Stretched screen cloth needs support between the deck's cross members. This bar runs lengthwise under it, 450 mm from the centreline, on both sides of three decks: 240 a year.

Deck datum: x downhill from the feed edge, z up from the tension bolts, in mm. The cloth's underside passes at z -33.6, on a rubber capping 6 thick over the bar's top edge, with skirts 16 deep. The bar sits on six 108 mm tubes with axes at z -135 and x 905, 1530, 2140, 2790, 3440 and 4090. It also sits on two box beams: x 209.5 to 269.5, top at -70, and x 4781 to 4841, top at -59.9. The cloth starts at x 210; a cross plate stands at x 4803.6.

On the middle deck an exciter drum must slide out beneath, its top at z -102. Stone and cloth at 5.2 g press with 2.2 kN/m, sixteen times a second, in wet grit.

A plate on edge is stiff under the cloth and blocks little of the falling stone. I cut it by laser from 9.53 mm S235, 4594 mm long, to run from the start of the cloth to the cross plate.

The top edge is straight at z -39.6, which leaves 6 mm for the rubber. The bottom edge is at z -100, 2 mm above the drum's path. That makes the bar 60 mm deep.

Notches let it down over the beams. It reaches 19 mm down around each tube, so the weld follows a curve instead of a single point of contact, and the notches also locate the bar in the frame.

The longest clear span is 637 mm, from the last tube to the end beam. The moment is 2.2 x 0.637² / 8 = 0.11 kN m. Even if the 41 mm left above a tube carried all of that, the stress would be 41 MPa (section modulus 2720 mm³).

Less is left above the end beam where that span ends: 20 mm (657 mm³), which alone would see 170 MPa, too much beside a weld that is loaded sixteen times a second. So the bar must be welded down that beam's side too, where the notch is 40 mm high. The moment then becomes a pull in the 20 mm and a push on the beam's side, 30 mm apart: 3.7 kN, or 19 MPa in the 20 mm.

The box beam at the feed end needs the same weld down its side. Above it 30 mm is left (1470 mm³), and the 582 mm span to the first tube brings 2.2 x 0.582² / 8 = 0.093 kN m: 63 MPa in the 30 mm alone. With the side welded, where the notch is 30 mm high, pull and push are again 30 mm apart: 3.1 kN, or 11 MPa.

The model, in build123d:

```python
"""Outer camber bar."""

import math
from build123d import *

def cos(degrees):
    return math.cos(math.radians(degrees))


def tan(degrees):
    return math.tan(math.radians(degrees))


INNER = 1500  # between the side plates
BEAM_AT, BEAM_Z = (905, 1530, 2140, 2790, 3440, 4090), -135
BEAM_D = 108
BOX_W = 60
BOX_H = 120
LEDGE_Z = -52
MESH_FROM = 210
MESH_PLAY = 0.5
FEED_STOP = MESH_FROM - MESH_PLAY
FEED_BEAM = (FEED_STOP + BOX_W / 2, -130)
LIP_FROM = 4810
LIP_T = 7.94
LIP_UNDER = LEDGE_Z - LIP_T
LIP_BEAM = (4811, LIP_UNDER - BOX_H / 2)
BAR_Y, BAR_T, BAR_BOTTOM = (150, 450), 9.53, -100  # camber bars; the inner drums slide off under them
CROWN_BAR_T = 6.35
CAP_RISE = 6
HOOK_T = 6.35
BEND_R = 8
CROWN = 2  # the cloth's bend over each camber bar, by which its tension holds it down
TAKE_UP = 22
HOOK_R = BEND_R + HOOK_T
HOOK_Y, HOOK_Z = INNER / 2 - TAKE_UP - HOOK_R, LEDGE_Z + HOOK_R  # centre of the hook's bend
EDGE_Z = HOOK_Z - HOOK_R / cos(2 * CROWN)


def underside(y):
    """Height of a panel's underside at y, in its deck's frame."""
    return EDGE_Z + (HOOK_Y - max(abs(y), BAR_Y[1])) * tan(2 * CROWN) + (BAR_Y[1] - min(max(abs(y), BAR_Y[0]), BAR_Y[1])) * tan(CROWN)


y = BAR_Y[1]

with BuildPart() as part:
    with BuildSketch(Plane.XZ):
        with Locations((MESH_FROM, BAR_BOTTOM)):
            Rectangle(LIP_FROM - CROWN_BAR_T - MESH_FROM, underside(y) - CAP_RISE - BAR_BOTTOM, align=Align.MIN)
        with Locations(*[(at, BEAM_Z) for at in BEAM_AT]):
            Circle(BEAM_D / 2, mode=Mode.SUBTRACT)
        with Locations(FEED_BEAM, LIP_BEAM):
            Rectangle(BOX_W + 2 * MESH_PLAY, BOX_H, mode=Mode.SUBTRACT)
    extrude(amount=BAR_T / 2, both=True)

result = part.part
```
